Backbone of a robot hand, inside shells about 100 mm wide. From the wrist face, x runs to the fingers and z to the back of the hand; z = 0 is this part's top.

- Wrist: bulkhead at x = 27, M3 at y = −26 and 14, z = −10 and 5.
- Fingers: forked roots straddle the part on 3 mm pins in 5 mm bushes at (145, −33), (150, −11), (146, 11), (139, 33).
- Curl servos: pivots 74 mm behind each knuckle, at (84, −33), (89, −11), (85, 11), (78, 33), z = 6.5; 350 N stalled. Cases 10 mm wide hang to z = −8.5.
- Spread servos: pivots at (90, −22), (91, 0), (84, 22), z = 15; 140 N stalled.
- Thumb: bearing 30 × 37 × 4 at (65, −14). Its worm motor, 10 mm across, lies along y at x = 41.5, z = 1.8; the shaft's end near y = −20 needs support. Its lugs take M2 at (49.3, 10) and (49.3, 18).
- Middle finger: does not spread; a 2.5 mm shoulder screw at (143.4, −11) locks its root.
- Shells: M2 from below through the plate at (72, ±42.5), (102, ±44), (133, −44) and (129, 44.2); M2 from both sides at x = 110, z = −6.5.
- Controller board: underside at z = 11, M2 at (41.5, −22) and (56, 22).

Yearly: 200.

Every finger servo pushes between its pivot and a finger root, so one piece should hold both. I mill it from 7075-T6 as a 4 mm plate with the pivot posts standing on it.

The posts set the material. A curl post is 5.6 mm thick; stalled, it bends with 350 × 6.5 / 17 = 134 MPa. A spread post sees 140 × 15 / 17 = 124 MPa. Shoulder screws fit into the posts, so no thread takes side load.

The servo cases hang through slots 44 mm long, wider where a finger's spread swings its servo. Webs of 7 to 9 mm remain between them.

Round the thumb's bearing the plate grows to 5.5 mm and keeps a 1.5 mm lip above the ring; a retainer closes it from below. The motor lies in a trough, and an upright wall holds a bush for the shaft's end. Two feet 7 mm thick meet the wrist bulkhead.

The part in CadQuery (millimetres):

```python
"""Palm plate."""

import math
import cadquery as cq

WRIST_Y = -6
BULKHEAD = (23.5, 27)
PLATE_T, FOOT_TO = 4, 34
FOOT_SCREWS = [(WRIST_Y + y, z) for y in (-20, 20) for z in (-10, 5)]
SHELL_BOSSES, HOOD_BOSSES, SIDE_SCREW = [(72, -42.5), (72, 42.5), (102, -44), (102, 44)], [(133, -44), (129, 44.2)], (110, 45.5, -6.5)
FINGERS = {  # knuckle x and y, way and travel of the spread, y of the spread servo
    "index": (158, -33, -1, 12, -22),
    "middle": (163, -11, 0, 0, None),
    "ring": (159, 11, 1, 12, 0),
    "little": (152, 33, 1, 20, 22)}
KNUCKLE_Z = -1
SPREAD_X = 13
LINK_T = 2
PLAY = 0.1
TIGHT = 0.02
ROD_Z = 7.5
CURL_TAIL = 74
CURL_CASE = 42
EYE_ROOM = LINK_T + 2 * PLAY
POST_SHOULDER = 5
SPREAD_Z = 16
SPREAD_TAIL = 68
LOCK_X = 19.6
TURNTABLE = (65, -14)
TURN_BEARING = (30, 37, 4)
TURN_GEAR = dict(module=0.5, teeth=80, face=3, worm=7)
WORM_SHAFT = 16.7
WORM_BUSH = (2.5, 4.5, 2.5)
TURN_WHEEL_Z = (0.3, 0.3 + TURN_GEAR["face"])
RETAINER_SCREWS = [(u * 15.2, v * 15.2) for u in (-1, 1) for v in (-1, 1)]  # round the turntable's bearing
TURN_MOTOR_Y, TURN_MOTOR_LUGS = -4, [(7.8, 14), (7.8, 22)]
CONTROLLER_Z = 11
CONTROLLER_SCREWS = [(41.5, -22), (56, 22)]
PITCH = {1.6: 0.35, 2: 0.4, 2.5: 0.45, 3: 0.5, 4: 0.7, 5: 0.8}
CLEAR = {1.6: 1.8, 2: 2.2, 2.5: 2.7, 3: 3.2, 4: 4.3, 5: 5.5}


def outline(z, corners):
    """A closed wire at height z through the corners (x, y) or (x, y, radius)."""
    runs = []
    for before, here, after in zip([corners[-1], *corners], corners, [*corners[1:], corners[0]]):
        p = cq.Vector(*here[:2])
        if len(here) < 3 or not here[2]:
            runs.append([p])
            continue
        a, b = (cq.Vector(*before[:2]) - p).normalized(), (cq.Vector(*after[:2]) - p).normalized()
        half = math.acos(a.dot(b)) / 2
        runs.append([p + a * (here[2] / math.tan(half)), p + (a + b).normalized() * (here[2] / math.sin(half) - here[2]), p + b * (here[2] / math.tan(half))])
    return joined(z, runs)


def belt(z, circles):
    """A closed wire at height z, anticlockwise round circles (x, y, radius); a negative radius is a hollow."""
    normals = []
    for a, b in zip(circles, [*circles[1:], circles[0]]):
        dx, dy = b[0] - a[0], b[1] - a[1]
        normals.append(math.atan2(dy, dx) - math.acos((a[2] - b[2]) / math.hypot(dx, dy)))
    runs = []
    for (u, v, r), start, end in zip(circles, [normals[-1], *normals], normals):
        turn = (end - start) % math.tau if r > 0 else -((start - end) % math.tau)
        runs.append([cq.Vector(u + r * math.cos(start + turn * k), v + r * math.sin(start + turn * k)) for k in ((0, 0.5, 1) if r else (0,))])
    return joined(z, runs)


def joined(z, runs):
    """Joins corners (one point) and arcs (three points) with straight lines."""
    here = runs[0][0]
    wire = cq.Workplane("XY", origin=(0, 0, z)).moveTo(here.x, here.y)
    for run in runs:
        if (run[0] - here).Length > 1e-6:
            wire = wire.lineTo(run[0].x, run[0].y)
        if len(run) == 3:
            wire = wire.threePointArc(run[1], run[2])
        here = run[-1]
    return wire.close()


def box(z, x0, x1, y0, y1, radius=0):
    return outline(z, [(x0, y0, radius), (x1, y0, radius), (x1, y1, radius), (x0, y1, radius)])


def rods(points, z, d, height):
    """Upright cylinders from height z; a negative height goes down."""
    return cq.Workplane("XY", origin=(0, 0, z)).pushPoints(points).circle(d / 2).extrude(height)


def tapped(points, face, d, depth):
    """A blind thread from above, with its core hole three pitches deeper."""
    return rods(points, face, d, -depth).union(rods(points, face, d - PITCH[d], -depth - 3 * PITCH[d]))


TURN_WORM_X = TURNTABLE[0] - (TURN_GEAR["teeth"] * TURN_GEAR["module"] + TURN_GEAR["worm"]) / 2
RETAINER_HOLES = [(TURNTABLE[0] + u, TURNTABLE[1] + v) for u, v in RETAINER_SCREWS]

edge = SIDE_SCREW[1]
tongues = [c for x, y, *_ in FINGERS.values() for c in ((x - SPREAD_X, y, 5), (x - SPREAD_X - (3 if y < -20 else 9), y + 11, -3))][:-1]
plate = outline(-PLATE_T, [(BULKHEAD[1], WRIST_Y - 24), (38, WRIST_Y - 24, 6), (52, -40, 10), (70, -edge, 10), (122, -edge), (122, edge), (71, edge, 6), (54, 36, 10), (38, WRIST_Y + 24, 6), (BULKHEAD[1], WRIST_Y + 24)]).extrude(PLATE_T)
plate = plate.union(belt(-PLATE_T, [(120, -edge, 0), (*HOOD_BOSSES[0], 2.8), *tongues, (*HOOD_BOSSES[1], 2.8), (120, edge, 0)]).extrude(PLATE_T))
plate = plate.union(rods(SHELL_BOSSES[2:], -PLATE_T, 5.6, PLATE_T))

# feet on the wrist's bulkhead
bulkhead = cq.Workplane("YZ", origin=(BULKHEAD[1], 0, 0))
plate = plate.union(bulkhead.pushPoints([(WRIST_Y + side * 20.25, -2.5) for side in (-1, 1)]).rect(7.5, 22).extrude(FOOT_TO - BULKHEAD[1]))
plate = plate.cut(bulkhead.pushPoints(FOOT_SCREWS).circle(1.5).extrude(FOOT_TO - BULKHEAD[1]))

# lugs for the side screws
lug_bottom = SIDE_SCREW[2] - 2.2
lug = (
    cq.Workplane("XZ", origin=(SIDE_SCREW[0], edge, 0))
    .moveTo(0, (lug_bottom - PLATE_T) / 2)
    .rect(6, -PLATE_T - lug_bottom)
    .moveTo(0, SIDE_SCREW[2])
    .circle(1)
    .extrude(5)
)
plate = plate.union(lug).union(lug.mirror("XZ"))

# thicker under the troughs
bottom = -1.5 - TURN_BEARING[2]
thick = -PLATE_T - bottom
neck = outline(bottom, [(BULKHEAD[1], WRIST_Y - 24), (TURNTABLE[0], WRIST_Y - 24), (72, 4), (44, WRIST_Y + 24, 6), (BULKHEAD[1], WRIST_Y + 24)]).extrude(thick)
neck = neck.union(rods([TURNTABLE], bottom, TURN_BEARING[1] + 5, thick))
for p in RETAINER_HOLES:
    neck = neck.union(belt(bottom, [(*TURNTABLE, 16), (*p, 2.6)]).extrude(thick))
plate = plate.union(neck)

seat = [(0, 0), (TURN_BEARING[1] - 2, 0), (TURN_BEARING[1] - 2, -1.5), (TURN_BEARING[1] - 0.01, -1.5), (TURN_BEARING[1] - 0.01, -5.2), (TURN_BEARING[1] + 0.6, -5.5), (0, -5.5)]
plate = plate.cut(
    cq.Workplane("XZ", origin=(*TURNTABLE, 0))
    .polyline([(d / 2, z) for d, z in seat])
    .close()
    .revolve(360, (0, 0, 0), (0, 1, 0))
)
plate = plate.cut(rods(RETAINER_HOLES, 0, 2, -6))

post = TURN_MOTOR_Y - WORM_SHAFT + WORM_BUSH[2]
plate = plate.cut(box(-2.6, TURN_WORM_X - 4.2, TURN_WORM_X + 4.2, post, TURN_MOTOR_Y + 2, 1.6).extrude(2.6))  # trough for the worm
plate = plate.cut(box(-3.3, TURN_WORM_X - 4.67, TURN_WORM_X + 4.67, TURN_MOTOR_Y - 2, 40, 1.6).extrude(3.3))  # its edges cradle the motor
plate = plate.cut(box(-0.8, TURN_WORM_X - 2.5, TURN_WORM_X + 2.5, -40, post - 4).extrude(0.8))
plate = plate.union(box(-0.8, TURN_WORM_X - 3.3, TURN_WORM_X + 3.3, post - 6.2, post, 1).extrude(CONTROLLER_Z + 0.8))  # carries the worm's far end
plate = plate.cut(
    cq.Workplane("XZ", origin=(TURN_WORM_X, post, sum(TURN_WHEEL_Z) / 2))
    .circle((WORM_BUSH[1] - TIGHT) / 2)
    .extrude(6.2)
)
plate = plate.cut(rods([(TURN_WORM_X + u, TURN_MOTOR_Y + v) for u, v in TURN_MOTOR_LUGS], 0, 2, -PLATE_T - 2))

for x, y, way, travel, servo_y in FINGERS.values():
    tail, sway = x - CURL_TAIL, -way * travel / 6
    plate = plate.cut(box(-PLATE_T - 2, tail + 3.2, tail + CURL_CASE + 5.2, y - 5.7 + min(sway, 0), y + 5.7 + max(sway, 0), 1.6).extrude(PLATE_T + 2))
    posts = [(tail, y, KNUCKLE_Z + ROD_Z)] + ([(x - SPREAD_TAIL, servo_y, KNUCKLE_Z + SPREAD_Z)] if way else [])
    for u, v, z in posts:
        top = z - EYE_ROOM / 2
        plate = plate.union(rods([(u, v)], 0, 5.6, top))
        # for pivot screws from above: the shoulder takes the side load, not the thread
        plate = plate.cut(rods([(u, v)], top, 2.5, EYE_ROOM - POST_SHOULDER))
        plate = plate.cut(tapped([(u, v)], top - POST_SHOULDER + EYE_ROOM, 2, 3.7))
    plate = plate.cut(rods([(x - SPREAD_X, y)], 0, 5, -PLATE_T))
    if not way:
        plate = plate.cut(rods([(x - LOCK_X, y)], 0, 2.51, -PLATE_T))

plate = plate.union(rods(CONTROLLER_SCREWS[1:], 0, 4.6, CONTROLLER_Z))
for p in CONTROLLER_SCREWS:
    plate = plate.cut(tapped([p], CONTROLLER_Z, 2, 5))
plate = plate.cut(rods(SHELL_BOSSES + HOOD_BOSSES, -PLATE_T, CLEAR[2], PLATE_T))
plate = plate.cut(outline(-PLATE_T, [(60, 14, 3), (76, 14, 3), (72, 36, 3), (60, 33, 3)]).extrude(PLATE_T))

result = plate
```
